Under the thin button panel of a tractor's cabinet we want a firm frame, 100 a year, to which the panel is screwed from above.

Measure in the panel's plane, which slopes down 4° toward the front, forward from the middle of the cabinet's rear edge. The cabinet's 1.2 mm skin is 440 mm wide outside, 147 mm deep in the middle, with a front bow of 880 mm radius. A 2 mm rear sheet stands inside its edge. The panel is 2 mm thick, with M4 screws at 14 and 104 mm, 209 mm either side.

Below the panel hang switch blocks, 40 mm long fore and aft and 30 mm wide. They are centred at (75, −160), (75, −98), (55, 135) and (55, 178). A display board of 60 × 98 mm hangs at (97, 0). A 45 mm mast passes upright at 37 mm; when someone pushes its head it may lean here with 300 N.

A flat frame that fills the cabinet's plan does both jobs: it backs the panel and steadies the mast. It is laser-cut from 3 mm S235 and welded to the skin, 2 mm below the panel's upper face. It starts 2.5 mm from the rear edge. The slope carries its lower edge back by 0.35 mm, so it clears the upright rear sheet by only 0.15 mm.

Three windows let the devices through. The two at the sides, 84 × 126 mm, each take a pair of switch blocks. The middle one, 64 × 106 mm, leaves 2 and 4 mm round the display board.

The mast's hole is 46 mm, centred at 37.3 mm, where the upright tube crosses the sloping frame. The tube touches after about 0.3 mm forward and 0.5 mm sideways. Between hole and display window only 4.7 mm of steel remains. Taken as a 25 mm beam fixed at both ends, it sees 300 × 25 / 8 / 11 = 85 MPa, which is safe.

Nuts pressed into four 5.4 mm holes let the panel be screwed on from above.

CAD program (CadQuery, mm):

```python
"""Tower rim."""

from math import asin, atan2, cos, hypot, sin
import cadquery as cq

SIDES = (1, -1)  # left, right
SKIN = 1.2
THIN = 2
SHEET = 3
CLINCH = {4: 5.4, 5: 6.4}  # holes for self-clinching nuts
HALF = 220
NOSE_X, NOSE_R, NOSE_CORNER = 312, 880, 12
BOW_FLAT = 3  # between a bow and its corner
TOWER_X = 165
SEAM = 0.5
BACK_IN = TOWER_X + THIN
LCD_AT = (97, 0)
PANEL_SCREWS = [(x, s * 209) for s in SIDES for x in (14, 104)]
RIM_WINDOWS = [((62, s * 136), (84, 126)) for s in SIDES] + [(LCD_AT, (64, 106))]
MAST_X = 202
MAST_HOLE = 46
Y = cq.Vector(0, 1, 0)


def level(z):
    return cq.Workplane("XY", origin=(0, 0, z))


def bowed(plane, start, apex, bow, corner, inset=0):
    """Plan of the body from x = start to a bowed end with round corners."""
    angle = asin((HALF - corner) / hypot(bow - corner, BOW_FLAT)) - atan2(BOW_FLAT, bow - corner)
    out = cq.Vector(cos(angle), sin(angle), 0)
    a = cq.Vector(apex - bow, 0, 0) + out * (bow - inset)
    b = a + cq.Vector(-sin(angle), cos(angle), 0) * BOW_FLAT
    centre = b - out * (corner - inset)
    c, d = centre + (out + Y).normalized() * (corner - inset), centre + Y * (corner - inset)
    return (
        plane.moveTo(start, -d.y)
        .lineTo(d.x, -d.y)
        .threePointArc((c.x, -c.y), (b.x, -b.y))
        .lineTo(a.x, -a.y)
        .threePointArc((apex - inset, 0), (a.x, a.y))
        .lineTo(b.x, b.y)
        .threePointArc((c.x, c.y), (d.x, d.y))
        .lineTo(start, d.y)
        .close()
    )


rim = bowed(
    level(-THIN - SHEET), BACK_IN + SEAM - TOWER_X, NOSE_X - TOWER_X, NOSE_R, NOSE_CORNER, SKIN
).extrude(SHEET)

for centre, size in RIM_WINDOWS:
    window = level(-THIN - SHEET).center(*centre).rect(*size).extrude(SHEET).edges("|Z").fillet(4)
    rim = rim.cut(window)

rim = (
    rim.faces(">Z")
    .workplane(origin=(0, 0, 0))
    .pushPoints([(MAST_X - TOWER_X + 0.3, 0)])
    .hole(MAST_HOLE)
    .faces(">Z")
    .workplane(origin=(0, 0, 0))
    .pushPoints(PANEL_SCREWS)
    .hole(CLINCH[4])
)

result = rim
```
